- Trips the limit and home sensors of a screw-driven slide as the carriage passes.
- It hangs under the ball nut's housing. Datum: the housing's flat underside, on the line of the sensors.
- Housing threads: two M3, 10 apart along the travel and 14 to one side of the line.
- Slot sensors: the slot is 6 wide, its mouth 4 below the datum, its floor 13 below. The light beam is 7 below.
- After tripping a limit the carriage may run on by up to 7, and the sensor must stay covered.
- Home and the limit beside it are 40 apart and must never be covered together.
- Speed is up to 500 mm/s, with no contact. Oil mist from the screw is likely.
- 600 a year.

Nothing touches this part, so it only has to be opaque, straight and cheap. I cut it from 1 mm DC01, bend it once into an angle and zinc plate it against rust; paint would thicken the leaf for no gain.

The leaf is 9 mm high. It passes the beam by 2 mm and stays 4 mm off the slot's floor. In the 6 mm slot it has 2.5 mm at each side, which forgives a bend that is slightly off.

Along the travel it measures 20 mm. That is more than the 7 mm of overrun, so a tripped limit stays tripped, and half of the 40 mm to the home sensor, so only one is ever covered.

The foot reaches 19 mm to the side and has two 3.4 mm holes. The screws thus sit beside the sensor's body, not over it.

The model, in FreeCAD:

```python
"""Sensor flag, drawn upside down: z = 0 is the housing's underside and z points down from it; x runs along the travel, and y = 0 is the line of the sensors."""

import math
import FreeCAD as App
import Part
from FreeCAD import Vector

UP = Vector(0, 0, 1)


def pm(half, middle=0):
    """Two places, half to each side of a middle."""
    return (middle - half, middle + half)


CLEAR = {3: 3.4, 4: 4.5, 5: 5.5, 6: 6.6, 8: 9, 10: 11, 16: 18}
FLAG, FLAG_T = (20, 19, 9), 1
FLAG_HOLES = [Vector(x, 14, 0) for x in pm(5)]


def sensor_flag(high):
    """Folded sheet with two holes; the inner radius is one thickness."""
    x = -FLAG[0] / 2
    near, far = pm(FLAG_T / 2)
    inner, outer = FLAG_T, 2 * FLAG_T
    y, z = near + outer, outer  # centre of the bend
    diagonal = math.sqrt(0.5)

    a = Vector(x, near, high)
    b = Vector(x, near, z)
    b_mid = Vector(x, y - outer * diagonal, z - outer * diagonal)
    c = Vector(x, y, 0)
    d = Vector(x, FLAG[1], 0)
    e = Vector(x, FLAG[1], FLAG_T)
    f = Vector(x, y, FLAG_T)
    f_mid = Vector(x, y - inner * diagonal, z - inner * diagonal)
    g = Vector(x, far, z)
    h = Vector(x, far, high)

    profile = Part.Wire([
        Part.LineSegment(a, b).toShape(),
        Part.Arc(b, b_mid, c).toShape(),
        Part.LineSegment(c, d).toShape(),
        Part.LineSegment(d, e).toShape(),
        Part.LineSegment(e, f).toShape(),
        Part.Arc(f, f_mid, g).toShape(),
        Part.LineSegment(g, h).toShape(),
        Part.LineSegment(h, a).toShape(),
    ])
    sheet = Part.Face(profile).extrude(Vector(FLAG[0], 0, 0))

    for point in FLAG_HOLES:
        sheet = sheet.cut(Part.makeCylinder(CLEAR[3] / 2, FLAG_T, point, UP))
    return sheet


result = sensor_flag(FLAG[2])
Part.show(result)
```
